- Sets where a pneumatic slide comes to rest when it retracts. 3,000 a year.
- Datum: the front face of a fixed aluminium lug, 12 mm thick, threaded M10 x 1 right through.
- At full stroke the screw's tip stands 0.8 mm in front of the lug. It must be adjustable from there to 10 mm further forward.
- The tip meets a buffer about 6.5 mm across, and a hardened steel rim of 8 mm inside diameter if the buffer is squeezed flat.
- A jam sleeve, M10 x 1 through its whole 22 mm, locks against the lug's rear face. The screw must stay well engaged in it at every setting and not stick out behind.
- Setting is done from the rear, with a key through the sleeve.
- Blow: 1,250 N along the axis.

Length follows from the two ends of the adjustment. At full stroke a 28 mm screw uses 0.8 mm in front of the lug, 12 mm in it and 15.2 mm in the sleeve, which hides the rear end. Set 10 mm further forward, it still has 5.2 mm in the sleeve, about four full threads to lock on.

The M10 x 1 thread runs the whole length, with no head, so the screw can travel through lug and sleeve. A 5 mm hexagon socket, 5 mm deep, takes the key and leaves about 1.5 mm of steel between its corners and the thread's root.

The front is a plain flat, 8.6 mm across inside a 0.7 mm chamfer. It covers the buffer and just reaches the steel rim. Steel C45 bears the blow easily: 1,250 N on a 60 mm² core is 21 MPa. The screw is turned, broached and zinc plated.

The part in CadQuery (millimetres):

```python
"""Retract stop screw.

z runs rearward from the tip, which at full stroke stands 0.8 in front of the lug's front face."""

import math
import cadquery as cq

STOP_THREAD = 10
STOP_SOCKET = 5  # the key reaches it through the lock sleeve
STOP_SOCKET_DEPTH = 5
RETRACT_SCREW_L = 28
THREAD_END = 0.7  # chamfer to below the root
SOCKET_PLAY = 0.05
SOCKET_PILOT = 0.1  # the pilot hole over the key's size
SOCKET_CHIP_ROOM = 0.8
SOCKET_LEAD = 0.5


def hexagon(flats, plane):
    r = flats / 2 / math.cos(math.radians(30))
    corners = [(r * math.cos(math.radians(a)), r * math.sin(math.radians(a))) for a in range(0, 360, 60)]
    return plane.polyline(corners).close()


length = RETRACT_SCREW_L

screw = (
    cq.Workplane("XY")
    .circle(STOP_THREAD / 2)
    .extrude(length)
    .edges("%CIRCLE")
    .chamfer(THREAD_END)
    .faces(">Z")
    .workplane()
    .hole(STOP_SOCKET + SOCKET_PILOT, STOP_SOCKET_DEPTH + SOCKET_CHIP_ROOM)
    .faces(">Z")
    .edges(cq.selectors.RadiusNthSelector(0))
    .chamfer(SOCKET_LEAD)
)
socket = hexagon(STOP_SOCKET + SOCKET_PLAY, cq.Workplane("XY", origin=(0, 0, length))).extrude(-STOP_SOCKET_DEPTH)

result = screw.cut(socket)
```
